It closes the cell compartment of a 305 g toy robot and carries the roller on which the robot leans. Datum: floor below the wheel axis; x right, y forward, z up, in mm.
- Opening: x ±19.6, up to z 27, behind y -17.1; a body tongue, x ±4.4, hangs to z 23.2.
- Sill at y -17.1, 1.5 thick, slots 1.5 x 2.6 at (±12.5, z 10.5).
- Notch for a screw tab through the sill and the body's floor: x ±3.85, up to z 11.6, with a round front end at y -9.95.
- Brass M2 insert facing down at (0, -13.8, z 11.6), head 4.8; it must not be pulled out.
- M2 x 8 screw, waist 1.45 for 5 mm below its head; it must stay with the cover.
- Cell holder, 35 wide, y -18 to -29.9, stands at z 21.1.
- Roller 18 across, 12.2 over its hub, at y -36.5, z 9, on a 2 x 18 steel pin; 0.74 N at rest. It must not come out.
- Steel weight with notches 2.4 high, z 25.2, outside x ±13.3.
- 0.85 m drops; 200,000 a year, in the toy's colour.

The screw decides the front end. Its seat is a 1.3 mm floor with a 1.7 mm hole. The M2 thread cuts through once, and then the screw hangs by its 1.45 mm waist. Above the floor a channel, 2.1 mm wide at its rear end and 2.36 mm at the screw, takes the thread when it is drawn back. On both sides of the channel the tab bears on the insert's 4.8 mm head, so tightening clamps the insert instead of pulling it.

The cover is coloured ABS, injection moulded and drawn to the back. One slide forms the screw hole and another the pin's bores.

The pin is pressed in from the left into 1.95 mm bores, and the right one is blind. Cheeks keep the roller central with about 0.2 mm a side.

Two ribs at x ±12.5 carry the cell holder and run forward into keys for the sill's slots. With the keys in front, one screw is enough. Two guides slide into the weight's notches and steady the upper edge.

The part in FreeCAD (millimetres):

```python
"""Battery cover."""

import math
import FreeCAD as App
import Part
from FreeCAD import Vector

WALL = 2.0
DRAFT = 0.7
COUNTERBORE_D = 4.8
BODY_ROWS = [(0, 25.2, 35.6, 4.5, 74, 1.9, 5.5, 2.7), (11, 25.1, 35, 4.2, 74, 1.9, 5.5, 2.7), (20, 24.8, 32.8, 3.1, 73, 1.9, 4.8, 2.5),
             (26, 24.5, 29.2, 2.2, 67, 1.9, 3.2, 2.2), (28.7, 24.4, 26, 1.8, 53.5, 2, 2.2, 2.1), (30.5, 24.4, 24.8, 1.6, 50.6, 2, 2, 2),
             (33, 24.4, 24.4, 1.6, 50.4, 2, 2, 2), (36, 24.4, 24.4, 1.6, 50.4, 2, 2, 2)]
AXLE_Z = 26
PACK_BOTTOM, PACK_TOP, PACK_HALF_LOW, PACK_HALF_HIGH, PACK_BACK, PACK_CROWN_Z, PACK_CROWN_R, PACK_R = 5.3, 45.6, 19.1, 16.9, -44, 22, 55, 4
COVER_HALF = 19.6
COVER_TOP = 27
COVER_FRONT = -17.1
COVER_PLAY = 0.15
TONGUE_HALF = 4.4
TONGUE_Z = 23.2
COVER_SCREW_Y = -13.8
TAB_W = 7.4
TAB_Z = 11.6
SILL_T = 1.5
KEY_X = 12.5
KEY_Z = 10.5
CAPTIVE_D = 2
CAPTIVE_SEAT_Z = 6.7
CAPTIVE_FLANGE = 1.3
WAIST_HOLE_D = 1.7
CHANNEL_W = 2.1
ROLLER_Y = -36.5
ROLLER_D = 18
ROLLER_PIN_L = 18
SLOT_HALF = 7.3
CHEEK_X = 6.3
CHEEK_END_Y = -41.3
WINDOW_W = 2.3
WINDOW_H = 4
WINDOW_Y = -38.9
PIN_WAY_D = 2.3
PIN_D = 2
HOLDER_DEPTH = 11.9
HOLDER_BOTTOM = 21.1
WEIGHT_Y = -30.1
GUIDE_X = 13.7
GUIDE_Z = 25.2
GUIDE_T = 1.8
BOTH = (-1, 1)


def lean(length, degrees=DRAFT):
    return abs(length) * math.tan(math.radians(degrees))


def polygon(points):
    return Part.makePolygon(points + points[:1])


def rounded(points, r):
    """A closed convex outline with its corners rounded to r."""
    corners = []
    for i, p in enumerate(points):
        a = points[i - 1] - p
        b = points[(i + 1) % len(points)] - p
        a.normalize()
        b.normalize()
        half = a.getAngle(b) / 2
        middle = a + b
        middle.normalize()
        run = r / math.tan(half)
        corners.append((p + a * run, p + middle * (r / math.sin(half) - r), p + b * run))
    edges = []
    for i, corner in enumerate(corners):
        edges.append(Part.Arc(*corner).toShape())
        edges.append(Part.LineSegment(corner[2], corners[(i + 1) % len(corners)][0]).toShape())
    return Part.Wire(edges)


def rod(a, b, d, end_d=None):
    """A cylinder, or a cone, from a to b."""
    way = b - a
    if end_d is None:
        return Part.makeCylinder(d / 2, way.Length, a, way)
    return Part.makeCone(d / 2, end_d / 2, way.Length, a, way)


def rib(x0, x1, z0, z1, tip_y, root_y, draft=0.6):
    """A rib or pocket along y that has these sizes at its tip and grows toward its root."""
    (x0, x1), (z0, z1) = sorted((x0, x1)), sorted((z0, z1))
    ends = [(tip_y, 0), (root_y, lean(root_y - tip_y, draft))]
    return Part.makeLoft([polygon([Vector(x0 - g, y, z0 - g), Vector(x1 + g, y, z0 - g),
                                   Vector(x1 + g, y, z1 + g), Vector(x0 - g, y, z1 + g)]) for y, g in ends], True, True)


def blend(rows, t):
    """The row at t of the fair curve that the rows control."""
    k = min(max(int(t), 0), len(rows) - 2)
    f = t - k
    rows = [[2 * a - b for a, b in zip(rows[0], rows[1])], *rows, [2 * a - b for a, b in zip(rows[-1], rows[-2])]]
    weights = ((1 - f) ** 3, 3 * f ** 3 - 6 * f * f + 4, -3 * f ** 3 + 3 * f * f + 3 * f + 1, f ** 3)
    return [sum(w * v for w, v in zip(weights, column)) / 6 for column in zip(*rows[k:k + 4])]


def full_circle(angle, n):
    """A point of the unit superellipse: n = 2 is round, 6 nearly square."""
    c, s = math.cos(angle), math.sin(angle)
    r = (abs(c) ** n + abs(s) ** n) ** (-1 / n)
    return r * c, r * s


def closed_curve(points):
    curve = Part.BSplineCurve()
    curve.interpolate(Points=points, PeriodicFlag=True, Parameters=[float(i) for i in range(len(points) + 1)])
    return Part.Wire([curve.toShape()])


def skin(point, stations, wall, axis, start, count=40):
    """The loft through the sections point(t, angle), set in by wall; its two ends are flat and square to axis."""
    sections, e = [], 0.02
    for t in stations:
        ring = []
        for a in (math.radians(start) + k * math.tau / count for k in range(count)):
            normal = (point(t + e, a) - point(t - e, a)).cross(point(t, a + e) - point(t, a - e))
            normal.normalize()
            ring.append(point(t, a) + normal * wall)
        if t in (stations[0], stations[-1]):
            level = sum(p.dot(axis) for p in ring) / count
            ring = [p + axis * (level - p.dot(axis)) for p in ring]
        sections.append(closed_curve(ring))
    return Part.makeLoft(sections, True, False, False, 8)


def body_point(t, angle):
    rows = [(-r[0], *r[1:]) for r in BODY_ROWS[:0:-1]] + BODY_ROWS
    x, front, back, bottom, top, chest, shoulder, rump = blend(rows, t)
    ahead, above = math.cos(angle) > 0, math.sin(angle) > 0
    u, v = full_circle(angle, (chest if above else 2.1) if ahead else (shoulder if above else rump))
    return Vector(-x, u * (front if ahead else back), AXLE_Z + v * (top - AXLE_Z if above else AXLE_Z - bottom))


def belly(wall):
    return skin(body_point, [0.3 + 13.4 * k / 32 for k in range(33)], -wall, Vector(1, 0, 0), 100, 36)


def pack(wall):
    """The backpack: a tapered box with a crowned back."""
    outlines = []
    for y in (-8 - wall, -50):
        g = wall - math.copysign(lean(y + 20), y + 20)
        outlines.append(rounded([Vector(-PACK_HALF_LOW + g, y, PACK_BOTTOM - 0.2 + g), Vector(PACK_HALF_LOW - g, y, PACK_BOTTOM - 0.2 + g),
                                 Vector(PACK_HALF_HIGH - g, y, PACK_TOP + 0.2 - g), Vector(-PACK_HALF_HIGH + g, y, PACK_TOP + 0.2 - g)],
                                PACK_R + 0.8 - wall))
    crown = Part.makeSphere(PACK_CROWN_R - wall, Vector(0, PACK_BACK + PACK_CROWN_R, PACK_CROWN_Z))
    solid = Part.makeLoft(outlines, True, True).common(crown).Solids[0]
    back = min(solid.Faces, key=lambda f: f.CenterOfMass.y)
    return solid.makeFillet(PACK_R - 0.6 - wall, back.Edges)


def hull(wall):
    return belly(wall).fuse(pack(wall))


def cover_opening(play=0.0, back=-70):
    """What the battery cover takes of the body: its lower back, less the backpack's tongue."""
    outlines = []
    for y in (COVER_FRONT - play, back):
        g = lean(y - COVER_FRONT, 0.6) - play
        x, top, t, z = COVER_HALF + g, COVER_TOP - 0.25 + g, TONGUE_HALF + 0.25 - g, TONGUE_Z - 0.25 + g
        section = [(-x, -20), (x, -20), (x, top), (t, top), (t, z), (-t, z), (-t, top), (-x, top)]
        outlines.append(polygon([Vector(u, y, v) for u, v in section]))
    return Part.makeLoft(outlines, True, True)


def tab_prism(height):
    """The cover's screw tab, seen from below, with room for its root."""
    r, root_y = TAB_W / 2, COVER_FRONT - 0.5
    nose = Part.Arc(Vector(r, COVER_SCREW_Y, 0), Vector(0, COVER_SCREW_Y + r, 0), Vector(-r, COVER_SCREW_Y, 0)).toShape()
    rest = Part.makePolygon([Vector(x, y, 0) for x, y in ((-r, COVER_SCREW_Y), (-r, root_y), (-5, root_y), (-5, -30),
                                                          (5, -30), (5, root_y), (r, root_y), (r, COVER_SCREW_Y))])
    return Part.Face(Part.Wire([nose] + rest.Edges)).extrude(Vector(0, 0, height))


def body_shell():
    """The body's wall at its lower back, around the cover."""
    room = Part.makeBox(50, 38, 35, Vector(-25, -50, 0))
    return hull(0).common(room).cut(hull(WALL))


def roller_slot(grow=0.0):
    """The roller's room, open to the back and below."""
    front = ROLLER_Y + ROLLER_D / 2 + 0.8
    outlines = []
    for y, top in ((front + grow, ROLLER_D - 2), (front - 3.5 + grow / 2, ROLLER_D + 1.3), (-31, ROLLER_D + 1.5), (-41, TONGUE_Z - 1.35), (-70, TONGUE_Z - 0.8)):
        x = SLOT_HALF - 0.15 + lean(y - front - grow, 0.6) + grow
        z0, z1 = top - 50 - grow, top + grow
        outlines.append(rounded([Vector(-x, y, z0), Vector(x, y, z0), Vector(x, y, z1), Vector(-x, y, z1)], 2 + grow))
    return Part.makeLoft(outlines, True, True)


def roller_pin_way(start=-30):
    """The roller's pin is pressed in from the left, through the side wall, to the floor of the right bore."""
    at = lambda x: Vector(x, ROLLER_Y, ROLLER_D / 2)
    mouth = -ROLLER_PIN_L / 2 - 1.2
    return rod(at(start), at(mouth), PIN_WAY_D + 2 * lean(mouth - start), PIN_WAY_D).fuse(
        [rod(at(mouth), at(mouth + 0.4), PIN_WAY_D, PIN_D - 0.05), rod(at(mouth), at(ROLLER_PIN_L / 2), PIN_D - 0.05)])


def cheek_window(side):
    x, z = SLOT_HALF + 0.1, ROLLER_D / 2
    window = lambda inner, y: rib(side * inner, side * (x + WINDOW_W), z - WINDOW_H / 2, z + WINDOW_H / 2, y, -48)
    near = Part.makeBox(x + 1, 50, 20, Vector(min(0, side * (x + 1)), -50, 0))
    return window(x, WINDOW_Y).fuse(window(CHEEK_X, CHEEK_END_Y).common(near))


def captive_hole(start=0):
    at = lambda z: Vector(0, COVER_SCREW_Y, z)
    return rod(at(start), at(CAPTIVE_SEAT_Z), COUNTERBORE_D).fuse(
        [rod(at(start), at(CAPTIVE_SEAT_Z + CAPTIVE_FLANGE + 0.5), WAIST_HOLE_D),
         rod(at(CAPTIVE_SEAT_Z), at(CAPTIVE_SEAT_Z + 0.2), CAPTIVE_D + 0.1, WAIST_HOLE_D)])


pin_z, housing_y = ROLLER_D / 2, ROLLER_Y + ROLLER_D / 2 + 1.3

# roller housing, pin seats, two ribs that carry the holder and end in keys, and two guides
ribs = []
for s in BOTH:
    ribs.append(rib(s * SLOT_HALF, s * (ROLLER_PIN_L / 2 + 1.7), 0, pin_z + 3.2, ROLLER_Y + 2.5, -46))
    ribs.append(rib(s * (KEY_X - 0.55), s * (KEY_X + 0.55), 0, HOLDER_BOTTOM - 0.03 - lean(HOLDER_DEPTH - 1, 0.6), COVER_FRONT - 1.5, -46))
    ribs.append(rib(s * GUIDE_X, s * COVER_HALF, GUIDE_Z - GUIDE_T / 2, GUIDE_Z + GUIDE_T / 2, WEIGHT_Y - 1.5, -46))
inside = roller_slot(1.3).fuse(ribs).common(hull(WALL / 2))

# the screw's thread draws back into its channel
tab = rib(0.1 - TAB_W / 2, TAB_W / 2 - 0.1, PACK_BOTTOM - 0.1, TAB_Z - 0.08, COVER_SCREW_Y + TAB_W / 2, housing_y)
tab = tab.common(tab_prism(20))
half, floor = CHANNEL_W / 2, CAPTIVE_SEAT_Z + CAPTIVE_FLANGE
for x, y in ((half, housing_y), (TAB_W, COVER_SCREW_Y + 1.8)):
    tab = tab.cut(rib(-x, x, floor + lean(COVER_SCREW_Y - y, 0.6) * math.copysign(1, COVER_SCREW_Y - y), 20, y, -5))

part = body_shell().fuse(inside).common(cover_opening(COVER_PLAY)).cut(roller_slot())
added = [tab]
for s in BOTH:
    added.append(rib(s * (CHEEK_X + 0.05), s * (SLOT_HALF + 0.4), PACK_BOTTOM + 0.5, 16, CHEEK_END_Y, ROLLER_Y + ROLLER_D / 2 + 1))
    added.append(rib(s * (KEY_X - 0.5), s * (KEY_X + 0.5), KEY_Z - 1.18, KEY_Z + 1.18, COVER_FRONT + SILL_T + 1, COVER_FRONT - 2))
part = part.fuse(added)
for hole in [roller_pin_way(), captive_hole(), *[cheek_window(s) for s in BOTH]]:
    part = part.cut(hole)

result = part.removeSplitter()
Part.show(result)
```
